Subject: mounting a 100 W motor under the forearm's axis, with belt adjustment.

From the motor's axis, y up: the flange is 40 mm square and 6 mm thick, with a 30 mm pilot and holes for M4 x 10 screws on a 46 mm circle. The driven pulley is 34 mm above. Through its middle run the wrist's leads, a bundle 12 mm across, which enters right beside your piece.

The casting offers four M4 threads at x = ±29, y = 15 and 27, for cap screws with 7 mm heads. The motor's lower half hangs in a cast well: walls at x = ±21.5, floor at y = −23, corners rounded to 6 mm. From y = 6 up it opens to x = ±40. It must slide 1.5 mm up and down from the middle.

Belt pull is about 40 N. One per robot, so 300 a year.

All the fixing points lie above the motor's middle, so the plate hangs from two ears. It is 4 mm S235, laser cut, tapped and zinc plated: an M4 x 10 leaves 4 mm after the flange, one diameter of thread.

The lower part is 41 mm wide and ends at y = −20.5, with 6 mm corners like the well's. Slid fully down, it still has 1 mm to the floor.

Each ear reaches x = ±34 and y = 33.5, which puts metal under the 7 mm screw heads over the whole stroke. The slots are 4.5 mm wide with 3 mm of travel. Between the ears the top edge drops to y = 22. The lead bundle reaches down to 28, so a straight edge at 33.5 would cut across it; the notch leaves 6 mm, and 4.5 with the motor fully up.

A 30.3 mm hole takes the pilot.

The part in FreeCAD (millimetres):

```python
"""J4 motor plate."""

import math
import FreeCAD as App
import Part
from FreeCAD import Vector

CLEAR = {4: 4.5}


def polar(r, angle, x=0, y=0):
    return x + r * math.cos(math.radians(angle)), y + r * math.sin(math.radians(angle))


def ring(d, count, start=0):
    """The places on a bolt circle."""
    return [polar(d / 2, start + 360 * k / count) for k in range(count)]


def grid(xs, ys):
    return [(x, y) for x in xs for y in ys]


def outline(points):
    """The face inside the path through points (x, y, r), where r rounds the corner."""
    path = []
    for before, point, after in zip(points[-1:] + points[:-1], points, points[1:] + points[:1]):
        here, r = Vector(point[0], point[1], 0), point[2]
        back = (Vector(before[0], before[1], 0) - here).normalize()
        on = (Vector(after[0], after[1], 0) - here).normalize()
        half = back.getAngle(on) / 2
        leg = r / math.tan(half)
        middle = here + (back + on).normalize() * (r / math.sin(half) - r)
        path.append((here + back * leg, middle, here + on * leg))
    edges = []
    for (start, middle, end), following in zip(path, path[1:] + path[:1]):
        edges.append(Part.Arc(start, middle, end).toShape())
        edges.append(Part.LineSegment(end, following[0]).toShape())
    return Part.Face(Part.Wire(edges))


def slot(x, y, r, travel):
    """The face of a slot along y, with travel between the centres of its ends."""
    low, high = y - travel / 2, y + travel / 2
    a, b = Vector(x - r, low, 0), Vector(x + r, low, 0)
    c, d = Vector(x + r, high, 0), Vector(x - r, high, 0)
    return Part.Face(Part.Wire([
        Part.Arc(a, Vector(x, low - r, 0), b).toShape(),
        Part.LineSegment(b, c).toShape(),
        Part.Arc(c, Vector(x, high + r, 0), d).toShape(),
        Part.LineSegment(d, a).toShape(),
    ]))


# AC servo motor
MOTOR_PILOT = 30
MOTOR_CIRCLE = 46
MOTOR_SCREW = 4

SLOT_TRAVEL = 3
WRIST_PLATE = 4
J4_PLATE_SLOTS = grid((-29, 29), (15, 27))

# Carries a motor by its pilot and four screws, and slides in its slots to tension the belt.
up = Vector(0, 0, WRIST_PLATE)
plate = outline([(-20.5, -20.5, 6), (20.5, -20.5, 6), (20.5, 8, 2), (34, 8, 3), (34, 33.5, 3), (22, 33.5, 3),
                 (16, 22, 4), (-16, 22, 4), (-22, 33.5, 3), (-34, 33.5, 3), (-34, 8, 3), (-20.5, 8, 2)]).extrude(up)

cutters = [slot(x, y, CLEAR[4] / 2, SLOT_TRAVEL).extrude(up) for x, y in J4_PLATE_SLOTS]
cutters.append(Part.makeCylinder((MOTOR_PILOT + 0.3) / 2, WRIST_PLATE))
# tapped right through, drawn at the thread's outer diameter
cutters += [Part.makeCylinder(MOTOR_SCREW / 2, WRIST_PLATE, Vector(x, y, 0)) for x, y in ring(MOTOR_CIRCLE, 4, 45)]

result = plate.cut(cutters)
Part.show(result)
```
